- The gripping face of a robot finger that handles cups, packets and paper.
- It lies on the finger's flat front, which is 22 mm wide and 107 mm long. Nearly all of that length meets the object.
- Grip: up to 125 N. The finger itself bends by about 1.5 mm at that force.
- With the jaws fully shut, the two bare finger fronts are still 2.4 mm apart. The pads have to fill that gap and press on each other, so that a sheet of paper is held.
- Kitchen grease and water; users replace it when worn.
- Four a year.

The gap at the closed stop sets the thickness. Two pads of 2 mm make 4 mm in a 2.4 mm gap, so each side is pressed back by 0.8 mm. The bending finger takes nearly all of that, at about 67 N (0.8 / 1.5 × 125 N); spread over the pad, this force presses the rubber in by only some 0.02 mm. Thin things are held.

Nitrile rubber stands kitchen grease. At 60 Shore A it gives a little round an edge without smearing away under load; 125 N spread over the whole pad is only 0.06 MPa.

It is cut from flat sheet and glued on, which needs no mould and lets a user peel off a worn one. The pad measures 103 × 21 mm. It stays 0.5 mm inside the finger's edges on both sides, and its corners are rounded by 2 mm, so nothing catches and starts to lift.

The model, in CadQuery:

```python
"""Fin pad."""

import cadquery as cq

FIN_LENGTH = 103
FIN_WIDTH = 22
GRIP_SHEET = 2  # thickness of the rubber

result = (
    cq.Workplane("XY")
    .box(FIN_LENGTH, FIN_WIDTH - 1, GRIP_SHEET, centered=(False, True, False))
    .edges("|Z")
    .fillet(2)
)
```
